One rib in a drone's tailplane carries both the elevator's actuator and its middle hinge. All places are on the chord line, measured from the leading edge of a symmetrical section 345 mm long and up to 45 mm thick, with 0.5 mm skins bonded to it. A 25 mm tube spar passes at 85 mm.

The actuator's 12 mm shaft comes through at 135 mm. Its case lies flat on one side, held by M4 screws at 163 and 197 mm, 7 mm above and below the line. The elevator turns on a 6 mm rod at 245 mm, and its round nose has a 12 mm radius. The pushrod brings up to 380 N, 42 mm off the line. A curved strap lines the leading edge. The need is 12 a year.

Actuator and hinge pull against each other, so one plate between them keeps the 380 N out of the skins. I cut it by laser from 3 mm 6061-T6 and drill the hinge hole to 6.1 mm.

The outline follows the inside of the skins, with 0.15 mm for adhesive. It starts 20 mm behind the leading edge to clear the strap. Behind 230 mm it narrows to a lug that reaches into the elevator, whose nose begins at 233 mm. The lug ends in a 7 mm radius about the rod, which leaves 4 mm of metal round the hole. The rod presses on it with 380 / (6 x 3) = 21 MPa, which is low.

The shaft has a 14 mm hole, and the four actuator screws have 4.5 mm holes. The spar hole is 25.2 mm, for a bonded fit. There is an 18 mm hole ahead of the spar. I add no further holes, as the actuator covers most of what is left.

The part in CadQuery (millimetres):

```python
"""Tailplane servo rib."""

import math
import cadquery as cq

BOND = 0.15
CLEAR = {3: 3.4, 4: 4.5, 5: 5.5, 6: 6.6, 8: 9, 10: 11, 12: 12.5}
TAILPLANE_SKIN = 0.5
RIB_NOSE = 20
TAIL_FOIL = (0.13, 1, 2)
RIB = 3
FITTING_PORT = 70
TAIL_SPAR_D = 25
TAIL_NOSE, TAIL_FLAP_CHORD = 12, 100
TAILPLANE_X = 20
TAILPLANE_CHORD = 345
TAILPLANE_SPAR = 85
ELEVATOR_HINGE = TAILPLANE_CHORD - TAIL_FLAP_CHORD
LINK = 110
HINGE_D = 6
SMALL_SERVO = (-20, 70, 26, 56, ((62, 7), (62, -7), (28, 7), (28, -7)))


def foil_height(u, form):
    slope, nose, fullness = form
    return slope * (1 - u) * math.sqrt(1 - max(1 - u / nose, 0) ** fullness)


def foil_point(nose, chord, form, side, inset, t):
    """The point at the share t squared of the chord, inset under the surface."""
    at = lambda t: cq.Vector(nose + chord * t * t, side * chord * math.copysign(1, t) * foil_height(t * t, form))
    way = (at(t + 1e-4) - at(t - 1e-4)).normalized()
    point = at(t) + cq.Vector(way.y, -way.x) * (side * inset)
    return point.x, point.y


def foil(nose, chord, inset, form=TAIL_FOIL, steps=28):
    """The outline of an aerofoil, cut off short of its trailing edge; 30 steps would reach it."""
    upper, lower = [
        [foil_point(nose, chord, form, side, inset, k / 30) for k in range(steps + 1)] for side in (1, -1)
    ]
    parameters = list(range(steps + 1))
    return (
        cq.Workplane("XY", origin=(0, 0, -RIB / 2))
        .spline(upper, parameters=parameters)
        .lineTo(*lower[-1])
        .spline(lower[::-1], parameters=parameters)
        .close()
    )


def hinge_lug(x, y, nose):
    """Carries a rib on to the hinge rod."""
    x0, r0, r1 = x - nose - 10, 9, 7
    spread = math.acos((r0 - r1) / (x - x0))
    c, s = math.cos(spread), math.sin(spread)
    return (
        cq.Workplane("XY", origin=(0, 0, -RIB / 2))
        .moveTo(x0 + r0 * c, y - r0 * s)
        .lineTo(x + r1 * c, y - r1 * s)
        .threePointArc((x + r1, y), (x + r1 * c, y + r1 * s))
        .lineTo(x0 + r0 * c, y + r0 * s)
        .close()
        .extrude(RIB)
    )


# The rib ends ahead of the control surface
rib_end = ELEVATOR_HINGE - TAIL_NOSE - 3
span = (
    cq.Workplane("XY")
    .center((RIB_NOSE + rib_end) / 2, 0)
    .box(rib_end - RIB_NOSE, 100, 2 * RIB)
)

servo_x = ELEVATOR_HINGE - LINK

result = (
    foil(0, TAILPLANE_CHORD, TAILPLANE_SKIN + BOND)
    .extrude(RIB)
    .intersect(span)
    .union(hinge_lug(ELEVATOR_HINGE, 0, TAIL_NOSE))
    .faces(">Z")
    .workplane(origin=(0, 0, 0))
    .pushPoints([(ELEVATOR_HINGE, 0)])
    .hole(HINGE_D + 0.1)
    .pushPoints([(TAILPLANE_SPAR, 0)])
    .hole(TAIL_SPAR_D + 0.2)
    .pushPoints([(FITTING_PORT - TAILPLANE_X, 0)])
    .hole(18)
    .pushPoints([(servo_x, 0)])
    .hole(14)
    .pushPoints([(servo_x + x, y) for x, y in SMALL_SERVO[4]])
    .hole(CLEAR[4])
)
```
